Two people carry a vacuum chamber with a full batch inside, each holding one of these handles, which sit level on opposite sides of a steel pipe of 426 mm outside diameter, their undersides 422 mm above its foot. Each must bear 400 N upward, spread over the fingers of one hand, without bending permanently. At 600 a year, they are used in a workshop at 10 to 40 °C with splashes of silicone, and must stay within 300 mm of the pipe's axis, the edge of the bench space, and below the lid's bolts, which end 452.8 mm above the foot.

A flat plate with a hand slot does the whole job, so I laser-cut it from 5 mm S355, with no bends and no tooling.

The inner edge is an arc of 213 mm radius that lies against the pipe. The root is 150 mm wide, which gives about 153 mm of arc for a fillet weld above and below. From there the plate narrows to 92 mm at the tip, 268 mm from the pipe's axis and well inside the 300 mm limit.

The slot, 86 x 24 mm, takes four fingers. Outside it remains a bar 7 mm wide. With the load spread along it and its ends taken as freely supported, it would with square edges see 400 x 86 / 8 / (7 x 5² / 6) = 147 MPa, a factor of 2.4 to the 355 MPa yield. The price is comfort: so narrow a bar is hard on the fingers. Left square by the laser, the edges of the bar and the slot could also cut the fingers under 400 N, so they are rounded to a 1 mm radius above and below, a second operation before the handle is welded on. The rounding runs on along the narrowing sides and stops short of the weld. It raises the bar's stress to about 157 MPa and leaves a factor of 2.3. The slot's corners have a 3 mm radius and the tip's corners 2 mm.

The model, in FreeCAD:

```python
"""Pot handle. The origin is on the pipe's axis, level with the handle's underside, 422 mm above the pipe's foot."""

from math import sqrt
import FreeCAD as App
import Part
from FreeCAD import Vector

PLATE = 5
SHELL_D = 426
LUG_TIP, LUG_TIP_W, LUG_W = 268, 92, 150
SLOT_X, SLOT_W, SLOT_L, SLOT_R = 249, 24, 86, 3
LID_D = 455
LUG_ROOT = sqrt(LID_D**2 - LUG_W**2) / 2
LUG = [(LUG_ROOT, -LUG_W / 2), (LUG_TIP, -LUG_TIP_W / 2), (LUG_TIP, LUG_TIP_W / 2), (LUG_ROOT, LUG_W / 2)]
TIP_R = 2
EDGE_R = 1  # wherever fingers press


def upright_edges(shape):
    return [e for e in shape.Edges if abs(e.CenterOfMass.z - PLATE / 2) < 0.01]


def corners_at(shape, x):
    return [e for e in upright_edges(shape) if abs(e.CenterOfMass.x - x) < 0.01]


# The lug's sides run in to meet the shell
shell_x = sqrt(SHELL_D**2 - LUG_W**2) / 2
start = Vector(shell_x, -LUG_W / 2, 0)
end = Vector(shell_x, LUG_W / 2, 0)
outline = Part.makePolygon([start] + [Vector(x, y, 0) for x, y in LUG] + [end])
shell_arc = Part.Arc(end, Vector(SHELL_D / 2, 0, 0), start).toShape()
plan = Part.Face(Part.Wire(outline.Edges + [shell_arc]))

handle = plan.extrude(Vector(0, 0, PLATE))
handle = handle.makeFillet(TIP_R, corners_at(handle, LUG_TIP))

slot = Part.makeBox(SLOT_W, SLOT_L, PLATE, Vector(SLOT_X - SLOT_W / 2, -SLOT_L / 2, 0))
slot = slot.makeFillet(SLOT_R, upright_edges(slot))
handle = handle.cut(slot)

# Round the slot, the tip and the narrowing sides, above and below; the root stays square for the weld
grip_edges = [e for e in handle.Edges if e.CenterOfMass.x > LUG_ROOT and abs(e.CenterOfMass.z - PLATE / 2) > 0.01]
handle = handle.makeFillet(EDGE_R, grip_edges)

result = handle
Part.show(result)
```
